Seal the joint between a motor's rear casting and its encoder cover to IP44, against splashes and oil mist.

Both faces are flat and follow a 60 mm square whose corners are cut back by V-shaped flutes to (±20.7, ±20.7). The flats are 37 mm wide at top and bottom and 34 mm at the sides. The cover's rim is 1.6 mm wide on the flats and broader round its screws. A 49 mm drum on the casting rises through the middle. The casting's face also has four 6 mm wells at (±15, ±25.4), in which screw heads lie 0.3 mm below it.

Four M3 screws pull the cover down at (±26.3, ±13.5). Beside them, metal lugs of 1.4 × 4 mm at (±28.8, ±14.2) hold the faces 1.2 mm apart. Water that creeps along a screw must not get inside. The cover comes off for service and goes back on.

Flat faces with a fixed gap call for a flat gasket. I cut it from 1.5 mm nitrile sheet, which stands oil, on a steel-rule die. The lugs stop the cover at 1.2 mm, so the rubber is squeezed by 20% however hard the screws are turned.

A closed hole round each screw would put the screw within the seal, and leave a thin strip outside it. So the four screw places are open notches that also take in the lugs: screws and lugs stand outside, and the sealing line runs unbroken inside them. The narrowest web there is 3 mm, enough for the die to cut cleanly and for the gasket to be handled.

The 49.6 mm hole leaves 0.3 mm round the drum, which centres the gasket during assembly. The outer edge lies 0.3 mm inside the cover's, and the sharp outside corners are rounded to 0.5 mm.

The part in FreeCAD (millimetres):

```python
"""Cover gasket. Drawn at its free thickness. Screws and stop lugs stand outside the seal"""

import FreeCAD as App
import Part
from FreeCAD import Vector

SIZE = 60
TOP_HALF, SIDE_HALF = 18.5, 17  # half widths of the flats between the flutes
FLUTE, FLUTE_R, EDGE_R = 20.7, 3, 1  # root of a flute, its radius, and the radius of the outside corners
COVER_SCREW_AT = (26.3, 13.5)
M3_CLEAR = 3.4
GASKET_FREE = 1.5
GASKET_INSET = 0.3
GASKET_BORE = 49.6


def corners(x, y):
    return [(x, y), (-x, y), (-x, -y), (x, -y)]


def upright(shape):
    """The vertical edges of a flat part."""
    return [e for e in shape.Edges if e.BoundBox.ZLength > GASKET_FREE / 2]


def body_corners():
    """Corners of the cover's fluted outline, counterclockwise."""
    half = SIZE / 2
    right = [(TOP_HALF, -half), (FLUTE, -FLUTE), (half, -SIDE_HALF), (half, SIDE_HALF), (FLUTE, FLUTE), (TOP_HALF, half)]
    return [Vector(x, y, 0) for x, y in right + [(-x, y) for x, y in reversed(right)]]


def inset_corners(points, inset):
    """Corners of the outline with every side moved inwards."""
    normals = []
    for i, p in enumerate(points):
        side = points[(i + 1) % len(points)] - p
        normals.append(Vector(-side.y, side.x, 0).normalize())
    moved = []
    for i, p in enumerate(points):
        before, after = normals[i - 1], normals[i]
        moved.append(p + (before + after) * (inset / (1 + before.dot(after))))
    return moved


def body_section(height, inset=0.0, radius=EDGE_R):
    points = inset_corners(body_corners(), inset)
    body = Part.Face(Part.makePolygon(points + points[:1])).extrude(Vector(0, 0, height))
    # the roots of the flutes are the corners nearest to the axis
    outside = [e for e in upright(body) if e.CenterOfMass.Length > SIZE / 2]
    body = body.makeFillet(radius, outside)
    roots = [e for e in upright(body) if e.CenterOfMass.Length < SIZE / 2]
    return body.makeFillet(FLUTE_R + inset, roots)


notch = 10
gasket = body_section(GASKET_FREE, GASKET_INSET)
cutters = [Part.makeCylinder(GASKET_BORE / 2, GASKET_FREE)]
for x, y in corners(*[v + (notch - M3_CLEAR) / 2 for v in COVER_SCREW_AT]):
    box = Part.makeBox(notch, notch, GASKET_FREE, Vector(x - notch / 2, y - notch / 2, 0))
    cutters.append(box.makeFillet(M3_CLEAR / 2, upright(box)))
for cutter in cutters:
    gasket = gasket.cut(cutter)
gasket = gasket.removeSplitter()

# the sharp outside corners where the notches meet the outline
side_x = SIZE / 2 - GASKET_INSET
notch_x = COVER_SCREW_AT[0] - M3_CLEAR / 2
sharp = []
for e in upright(gasket):
    x, y = abs(e.CenterOfMass.x), abs(e.CenterOfMass.y)
    if abs(x - side_x) < 0.01 or (abs(x - notch_x) < 0.01 and y > SIDE_HALF):
        sharp.append(e)
gasket = gasket.makeFillet(0.5, sharp)

result = gasket
Part.show(result)
```
